- Job: join the two front corners of a wheeled base, and house thirteen cables of up to 3.5 mm that are laid in from the front.
- Datum: the beam's middle. Sizes are given across and up.
- Ends: welded to upright plates 434 mm apart, 120 high and 38 deep.
- Rear face, at both ends: a 10 x 22 socket at ±186, -5; a 10 x 7 socket at ±204, -5; a grommet for a 25 mm hole at ±190, -37. All snap into a 2 mm panel. The sockets reach 9 mm in.
- Front: a flat cover on M4 screws at ±200, ±49. A control box of up to 5 kg hangs on M4 screws at ±149, +49 and ±72, -49.
- Load: about 30 N m of bending at each end.
- Indoors, wiped with disinfectant. 10 a year.

The cables must be laid in from the front, so the beam is an open channel and not a tube. It is laser-cut from S235 sheet, which welds to the end plates, and folded four times.

The sockets and grommets set the thickness at 2 mm. Strength does not: 30 N m on a section of about 13,000 mm³ is only 2.3 MPa.

The channel is 434 long and 120 high, to match the end plates. At 31 deep it leaves 22 mm between the sockets and the cover for the cables. Lips 18 wide stiffen the open side and carry eight 5.4 mm holes for M4 clinch nuts, while an 84 mm opening stays free for the hands. The socket openings are 0.4 larger than the sockets and the grommet holes 0.2 larger than the grooves, which leaves room for the powder coat.

CAD program (CadQuery, mm):

```python
"""Front beam.

x runs across and y up from the beam's middle, and z forward from its rear face.
BEAM_Z (the lower edge), GROMMET_Z and OUTLET_Z are heights over the floor.
"""

import cadquery as cq

CLINCH_HOLE = {3: 4.2, 4: 5.4}
BEAM_LEN, BEAM_H, BEAM_W, BEAM_LIP, BEAM_T = 434, 120, 31, 18, 2
BEAM_Z = 35
BEAM_MID = BEAM_Z + BEAM_H / 2
COVER_SCREW_X, COVER_SCREW_EDGE = 200, 11
SCREW_ROWS = (BEAM_H / 2 - COVER_SCREW_EDGE, COVER_SCREW_EDGE - BEAM_H / 2)
GROMMET_X, GROMMET_Z, GROMMET_PLAY = 190, 58, 0.2
BEAM_GROMMET = (25, 19, 31)
DRIVE_POLES = 12
BRAKE_POLES = 2
POLE_PITCH = 3
OUTLET_W = 10
OUTLET_XS, OUTLET_Z = {DRIVE_POLES: 186, BRAKE_POLES: 204}, 90
BEAM_ENDS = {"Right": ((1,), (-1,)), "Left": ((-1,), (1,)), "Front": ((-1, 1), (-1, 1))}  # the ends with a grommet, and those with sockets
BOX_SCREW_YS = (149, 72)


SIDE_COVER_SCREWS = [(x, y) for x in (-COVER_SCREW_X, 0, COVER_SCREW_X) for y in SCREW_ROWS]
FRONT_COVER_SCREWS = [(x, y) for x in (-COVER_SCREW_X, COVER_SCREW_X) for y in SCREW_ROWS]
BOX_SCREWS = [(s * x, y) for s in (-1, 1) for x, y in zip(BOX_SCREW_YS, SCREW_ROWS)]
BEAM_NUT_HOLES = {"Right": SIDE_COVER_SCREWS, "Left": SIDE_COVER_SCREWS, "Front": FRONT_COVER_SCREWS + BOX_SCREWS}


def outlet_length(poles):
    return POLE_PITCH * poles / 2 + 4


def web_openings(name):
    """The holes for a beam's grommets and sockets."""
    grommets, outlets = BEAM_ENDS[name]
    openings = (
        cq.Workplane("XY")
        .pushPoints([(end * GROMMET_X, GROMMET_Z - BEAM_MID) for end in grommets])
        .circle((BEAM_GROMMET[0] + GROMMET_PLAY) / 2)
        .extrude(BEAM_T)
    )
    for poles, x in OUTLET_XS.items():
        sockets = (
            cq.Workplane("XY")
            .pushPoints([(end * x, OUTLET_Z - BEAM_MID) for end in outlets])
            .rect(OUTLET_W + 0.4, outlet_length(poles) + 0.4)
            .extrude(BEAM_T)
            .edges("|Z")
            .fillet(0.5)
        )
        openings = openings.union(sockets)
    return openings


name = "Front"

lip = BEAM_H / 2 - BEAM_LIP

# The bent sheet: inner radius BEAM_T, outer radius 2 * BEAM_T
inside = (
    cq.Workplane("XY", origin=(0, 0, BEAM_W / 2))
    .box(BEAM_LEN, BEAM_H - 2 * BEAM_T, BEAM_W - 2 * BEAM_T)
    .edges("|X")
    .fillet(BEAM_T)
)
mouth = cq.Workplane("XY", origin=(0, 0, BEAM_W / 2)).rect(BEAM_LEN, 2 * lip).extrude(BEAM_W / 2)
beam = (
    cq.Workplane("XY", origin=(0, 0, BEAM_W / 2))
    .box(BEAM_LEN, BEAM_H, BEAM_W)
    .edges("|X")
    .fillet(2 * BEAM_T)
    .cut(inside)
    .cut(mouth)
)

beam = beam.cut(web_openings(name))

# Clinch nut holes in the lips
nut_holes = (
    cq.Workplane("XY", origin=(0, 0, BEAM_W - BEAM_T))
    .pushPoints(BEAM_NUT_HOLES[name])
    .circle(CLINCH_HOLE[4] / 2)
    .extrude(BEAM_T)
)
beam = beam.cut(nut_holes)

result = beam
```
